Inside a toy ant's abdomen a solar panel must sit above a vibration motor. This part joins them, so that they can be wired and tried outside the body. It shows through a clear cover and should look dark.

x is from the tail, z = 0 at the seam.

- Panel: 17.2 x 13.7 x 1.2, x = 7.4 to 24.6, y = -7.6 to 6.1, rear right corner cut 3 x 1.5. Solder pads on its back at (10.5, ±1.5).
- Motor: 6 dia x 10, across at x = 18.5, z = -4. Weights of 4.8 dia turn beyond y = ±5.4. Terminals, 0.8 thick, point rearward at y = -4.4, with 0.5 leads.
- Bowl: ledges at z = -1, up to x = 5.1 and from 24.8; pins up to x = 4.05 and from 25.7. Inside width 19.6 at most. Half-cradles at y = ±3.3 meet the tray's side at z = -4.
- Cover: stops at z = 0.55 over both ledges.

The shaking force, 0.19 N, must reach the bowl undamped. 200,000 a year.

The tray is the bench on which the drive is built, so each bought part gets its own seat. It is injection moulded in black ABS, which takes glue well and makes a dark floor.

The floor is 1 mm thick and spans x = 4.5 to 25.4, between the pins and onto both ledges. A rim 0.4 mm high locates the panel with 0.15 mm of play. It stops where the panel's corners come near the edge, the cut one included. So the panel also drops in turned end for end; then no pads show in the window, which must be looked at before the panel is stuck down.

Below, two ribs at y = ±3.3 have half-round seats of 3.1 mm radius, which leaves 0.1 mm for glue. With the bowl's cradles they close rigidly round the can. A window of 4.2 x 8.4 mm gives the soldering iron access to both pads. A short guard rib, down to z = -4, stands between the upper lead and the weight. The upper terminal lies between it and a saddle with 0.15 mm a side, which centres the motor. The lower lead, at z = -4.7, lies lower than the guard reaches, so it must be led straight rearward, away from the weight. A two-plate mould forms it all.

The model, in CadQuery:

```python
"""Cell tray. The dark floor of the dome: it joins solar panel and motor into one unit, which is wired before it goes into the bowl"""

import math

import cadquery as cq

RIB_DRAFT = 0.6
PLAY = 0.15  # on each side of a trapped piece; mouldings scatter by 0.1
GLUE_GAP = 0.2  # on the diameter of cemented seats
LEAD_IN = 0.3
CORNER_R = 0.5
EGG = [(0, 0.6), (1, 2.4), (3, 5.0), (6, 7.7), (10, 9.9), (14, 11.1), (19, 11.5), (22.8, 11.0), (25.7, 9.6), (27.9, 7.0), (29.2, 4.1), (29.6, 2.0)]
EGG_R = max(r for _, r in EGG)
EGG_WALL = 1.7
TRAY_T, TRAY_RIM, TRAY_FROM, TRAY_TO, TRAY_GAP = 1.0, 0.4, 4.5, 25.4, 0.2
RIM_BREAKS, RIM_BREAK = [(8.5, 7.5), (8.5, -7.5), (27.0, -7.5)], (7.0, 6.0)  # the rim stops where the panel's corners near the edge
WINDOW = (4.2, 8.4)  # for the soldering iron, under the panel's pads
CELL_X = 16.0
CELL_L = 16.5
CELL_W = 11.5
CARRIER_MARGIN = 0.35
CARRIER_LEDGE = 1.5
CARRIER_KEY = 3.0
PAD_X = 10.5
MOTOR_D = 6.0
MOTOR_L = 10.0
CAP_L = 1.2
MOTOR_X, MOTOR_Z = 18.5, -TRAY_T - MOTOR_D / 2  # its middle
TERMINAL_D = 0.8
LEAD_Y = (CAP_L - MOTOR_L) / 2
LEAD_SLOT = TERMINAL_D + 2 * PLAY
SADDLE_L, SADDLE_T, GUARD_L = 10.4, 1.1, 1.9
SADDLE_Y, GUARD_Y = -LEAD_Y - (LEAD_SLOT + SADDLE_T) / 2, LEAD_Y - (LEAD_SLOT + SADDLE_T) / 2


def inset(curve, by, count):
    """Points along a curve that runs clockwise in the XY plane, moved inward."""
    return [curve.positionAt(k / count) + curve.tangentAt(k / count).cross(cq.Vector(0, 0, 1)) * by for k in range(count + 1)]


def egg_points(under):
    """The abdomen's profile, so far under its skin."""
    skin = cq.Edge.makeSpline([cq.Vector(x, r, 0) for x, r in EGG])
    return [(p.x, p.y) for p in inset(skin, under, 24) if p.y > 0.4]


def rib(length, x, y):
    """A drafted rib from the motor's axis up to the tray."""
    height = MOTOR_D / 2
    growth = 2 * height * math.tan(math.radians(RIB_DRAFT))
    return (
        cq.Workplane("XY", origin=(x, y, MOTOR_Z))
        .rect(length, SADDLE_T)
        .workplane(offset=height)
        .rect(length + growth, SADDLE_T + growth)
        .loft(ruled=True, combine=True)
    )


def saddles():
    """Two ribs with half-round seats for the motor's can, above its axis."""
    r = (MOTOR_D + GLUE_GAP) / 2
    axis = cq.Workplane("XZ", origin=(MOTOR_X, 0, MOTOR_Z))
    can = axis.circle(r).extrude(MOTOR_L, both=True)
    lead_in = (
        cq.Workplane("XZ", origin=(MOTOR_X, 0, MOTOR_Z))
        .polyline([(-r - LEAD_IN, 0), (r + LEAD_IN, 0), (r - LEAD_IN, 4 * LEAD_IN), (LEAD_IN - r, 4 * LEAD_IN)])
        .close()
        .extrude(MOTOR_L, both=True)
    )
    return rib(SADDLE_L, MOTOR_X, SADDLE_Y).union(rib(SADDLE_L, MOTOR_X, -SADDLE_Y)).cut(can).cut(lead_in)


def carrier(grow):
    """The solar panel's outline, as deep as the rim; one corner is cut, to clear the bowl's wall."""
    rear, front, side = CELL_X - CELL_L / 2 - CARRIER_MARGIN, CELL_X + CELL_L / 2 + CARRIER_MARGIN, CELL_W / 2 + CARRIER_MARGIN
    return (
        cq.Workplane("XY")
        .polyline([(rear, side), (rear, -side), (rear + CARRIER_KEY, -side - CARRIER_LEDGE), (front, -side - CARRIER_LEDGE), (front, side)])
        .close()
        .offset2D(grow, "intersection")
        .extrude(TRAY_RIM)
        .edges("|Z")
        .fillet(CORNER_R + grow)
    )


left = egg_points(EGG_WALL + TRAY_GAP)
right = [(x, -y) for x, y in reversed(left)]
tray = (
    cq.Workplane("XY", origin=(0, 0, -TRAY_T))
    .spline(left)
    .lineTo(*right[0])
    .spline(right[1:], includeCurrent=True)
    .close()
    .extrude(TRAY_RIM + TRAY_T)
    .intersect(cq.Workplane("XY", origin=((TRAY_FROM + TRAY_TO) / 2, 0, 0)).box(TRAY_TO - TRAY_FROM, 2 * EGG_R, 4 * TRAY_T))
)

rim_breaks = cq.Workplane("XY").pushPoints(RIM_BREAKS).rect(*RIM_BREAK).extrude(TRAY_RIM)
tray = tray.cut(carrier(PLAY).union(rim_breaks))

window = cq.Workplane("XY", origin=(PAD_X, 0, 0)).rect(*WINDOW).extrude(-TRAY_T).edges("|Z").fillet(2 * CORNER_R)
tray = tray.cut(window)

tray = tray.union(saddles()).union(rib(GUARD_L, MOTOR_X - (SADDLE_L - GUARD_L) / 2, GUARD_Y))

result = tray
```
